Four screw terminals of a 230 V device need one insulating block, 100,000 a year. Datum: the line of the screws, z = 0 on the circuit board's top, wires from -y.

- Poles at x ±5.6 and ±16.8.
- Steel cages, 8.5 x 7, rise 3 mm with the screw. A tongue 2.4 wide in front reaches y -5.75. They enter from below.
- Screws: head 4.4, collar 5.2 x 0.7 with its underside at z 14.6. The screw must stay in.
- Brass bars 4 x 1, underside z 5.6, tip y -4.7, barbed, pushed in from behind and soldered to the board in place.
- Wires 0.5 to 2.5 mm² with insulation up to 4 mm, lying from z 2.6.
- Board slot at x 0, 2.6 wide, back to y 5.5; case floor at z -3.6.
- Room: 45.2 wide, front y -10.8 up to z 14.9 and y -9.8 above that, top z 18.2.

Tightening puts 0.5 N m on a cage.

PA6 V0 is chosen because the bars are soldered while they sit in the block; polycarbonate would soften at about 145 °C, and this nylon melts near 220 °C. It is injection moulded, with the cage pockets open below so that the core forms them. Slides form the wire funnels and the bar slots.

Each pocket is 9 x 7.5 mm at its mouth, so a cage slides but cannot turn. 0.5 N m across its 8.5 mm width is about 60 N at the corners, which bear on the front and rear walls. Walls of 2.2 mm part the poles, and a 2 mm rib goes on down through the board's slot between the middle two.

The roof is 2.5 mm thick. Its holes pass the 4.4 mm head but not the 5.2 mm collar, so a loosened screw stays in. The funnels narrow from 5.2 x 7.7 mm to 3 mm wide, which lets insulation enter and guides the bare wire into the cage. Bar slots are 0.08 mm narrower than the bars.

CAD program (build123d, mm):

```python
"""Terminal housing. Origin on the line of the screws; z = 5.6 is the circuit board's top."""

from build123d import *

WALL = 2
DRAFT = 1
POLES = [11.2 * (i - 1.5) for i in range(4)]
TERMINAL_Y = -39.5
PORT_W, PORT_Z = 6.4, (7.3, 19)
ENTRY_Z, OPENING, FACE_Y, BLOCK_TOP = 8.2, 3, -50, 23.6
HEAD_D = 4.4
SHANK = 8
COLLAR_H = 0.7
CAGE_W = 8.5
CAGE_L = 7
CAGE_T = 1.5
CAGE_R = 0.75
THROAT = 3
BAR_W = 4
BAR_T = 1
BAR_TIP = -4.7
BLOCK_W, BLOCK_L, BARRIER = 44.6, 10.4, 2
BAR_TOP = ENTRY_Z + OPENING + BAR_T
FUNNEL = [(FACE_Y - TERMINAL_Y, 5.2, 7.5, 15.2), (-6.6, 4.8, 7.85, 12.5), (BAR_TIP - 0.15, THROAT, 7.95, BAR_TOP - BAR_T - 0.1)]
MAIN_Z = 4
MAIN_T = 1.6
MAIN_TOP = MAIN_Z + MAIN_T


def pad(size, z0, z1, *places, r=0, draft=DRAFT, plane=Plane.XY, mode=Mode.ADD):
    """A drafted boss, round or oblong, of that size at z0 and narrowing toward z1."""
    starts = [plane.from_local_coords((x, y, z0)) for x, y in places or [(0, 0)]]
    with BuildSketch(*[Plane(start, plane.x_dir, plane.z_dir * (z1 - z0)) for start in starts]) as outline:
        if not isinstance(size, tuple):
            Circle(size / 2)
        elif r:
            RectangleRounded(*size, r)
        else:
            Rectangle(*size)
    return extrude(outline.sketch, abs(z1 - z0), taper=draft, mode=mode)


def pocket(*args, **kwargs):
    return pad(*args, **kwargs, mode=Mode.SUBTRACT)


def cage_pockets():
    return pocket((CAGE_W + 0.5, CAGE_L + 0.5), MAIN_TOP, BAR_TOP + SHANK + COLLAR_H + 0.2, *[(x, 0) for x in POLES], r=0.3, draft=0.5)


def guard_slots():
    reach = CAGE_R + CAGE_T + 0.3
    return pocket((THROAT + 0.1, reach), MAIN_TOP, BAR_TOP - BAR_T + 0.1, *[(x, -(CAGE_L + reach) / 2) for x in POLES], draft=0.5)


def funnel(x):
    sections = []
    for y, width, floor, roof in FUNNEL:
        with BuildSketch(Plane((x, y, (floor + roof) / 2), (1, 0, 0), (0, 1, 0))) as section:
            Rectangle(width, roof - floor)
        sections.append(section.sketch)
    return loft(sections, ruled=True, mode=Mode.SUBTRACT)


def bar_slot(x, end=BLOCK_L):
    """Through the rear wall, and on into the front wall, where ledges carry the bar's tip."""
    start = FUNNEL[-1][0]
    return pocket((BAR_W - 0.08, end - start), BAR_TOP - BAR_T + 0.03, BAR_TOP - 0.03, (x, (start + end) / 2), draft=0)


face = FUNNEL[0][0]
with BuildPart() as housing:
    pad((BLOCK_W, BLOCK_L), MAIN_TOP, BLOCK_TOP, r=0.6, draft=0.5)
    pad((BLOCK_W, 1.6), MAIN_TOP, PORT_Z[1] + 1.2, (0, face + 0.8), draft=0.5)
    pad((PORT_W + 1, 5), MAIN_TOP, BAR_TOP + 3, *[(x, face + 3.5) for x in POLES], draft=0.5)
    pad((BARRIER, BLOCK_L), MAIN_TOP, WALL + 0.4, r=0.6)  # passes through the board between the middle two poles
    cage_pockets()
    guard_slots()
    pocket(HEAD_D + 0.3, BLOCK_TOP, BAR_TOP + SHANK, *[(x, 0) for x in POLES])  # narrower than the screw's collar
    for x in POLES:
        funnel(x)
        bar_slot(x)

result = housing.part
```
